The user of a sit-to-stand lift stands on this plate while being raised and wheeled. Datum: the lift's centre line at the front castors' stems; x across, y toward the user. Everything is mirrored about x = 0.

1. It carries 1,000 N from the user's two feet and must be light.
2. It lies on two 30 mm square tubes with centres at x ±126. In front of y 208 these tubes curve upward through the plate's level.
3. Four small castors hang under it, from 4 mm steel plates that are welded to the tubes' frame, level with the tubes' tops, and take the castors' loads. Their M6 screws pass through at x 201 and 255, y 256 and 340, and at x 94 and 178, y 700 and 754.
4. Nothing may stand up under bare feet or wheels.
5. Two rubber strips are bonded on top, within x 80 to 194 and y 236 to 712.
6. The lift passes doors of 620 mm.
7. It is wiped with disinfectant. 400 a year.

Feet rest mostly over the two tubes, so the plate has to bridge the 222 mm between them and carry what rests on its overhang outside. With 1,000 N in the middle, spread over 300 mm of length, 4 mm plate sees 55,500 N mm/800 mm³ = 69 MPa. Outside, all 1,000 N at a strip's outer edge, 53 mm from the tube, over the same length, makes 53,000 N mm/800 mm³ = 66 MPa. Both are comfortable for 5052 aluminium, which also stands up to wet cleaning and weighs a third of steel.

At 400 a year I laser-cut the outline and need no tool. The plate widens to 550 mm only at the forward castors, which gives their outer screws 20 mm of edge, and it narrows behind them. Two notches, 40 mm wide and reaching back to y 222, let the tubes rise with 5 mm on each side. The rear edge is cut back 50 mm in the middle.

All 16 screw holes are countersunk for flush M6 heads. The countersinks take 3.4 mm of the 4 mm, so a thinner plate would lose its straight seat. Rounded corners spare shins.

The model, in CadQuery:

```python
"""Footplate."""

import cadquery as cq

CLEAR = {6: 6.6}  # clearance holes
SUNK = {6: 13.44}  # heads of ISO 10642
DECK_T = 4
FRONT_CASTOR, REAR_CASTOR, CASTOR_HOLES = (228, 298), (136, 727), (84, 54)
DECK_EDGE = [(104, 192, 5), (106, 222, 5), (146, 222, 5), (148, 172, 5), (205, 172, 20), (275, 222, 12), (275, 347, 10), (218, 408, 15), (198, 774, 22), (78, 774, 25), (42, 724, 60)]


def symmetric(half):
    """All corners (x, y, radius) from the right half."""
    return half + [(-x, y, radius) for x, y, radius in reversed(half)]


def mirror_x(points):
    return [(side * x, y) for side in (1, -1) for x, y in points]


CASTOR_PATTERN = [(i * CASTOR_HOLES[0] / 2, j * CASTOR_HOLES[1] / 2) for i in (1, -1) for j in (1, -1)]
MIDDLE_SCREWS = mirror_x([(FRONT_CASTOR[0] + b, FRONT_CASTOR[1] + a) for a, b in CASTOR_PATTERN])
REAR_SCREWS = mirror_x([(REAR_CASTOR[0] + a, REAR_CASTOR[1] + b) for a, b in CASTOR_PATTERN])
DECK_SCREWS = MIDDLE_SCREWS + REAR_SCREWS

corners = symmetric(DECK_EDGE)
plate = cq.Workplane("XY").polyline([(x, y) for x, y, _ in corners]).close().extrude(DECK_T)
for x, y, radius in corners:
    plate = plate.edges(cq.selectors.NearestToPointSelector((x, y, DECK_T / 2))).fillet(radius)

result = (
    plate.faces(">Z")
    .workplane(origin=(0, 0, DECK_T))
    .pushPoints(DECK_SCREWS)
    .cskHole(CLEAR[6], SUNK[6], 90)
)
```
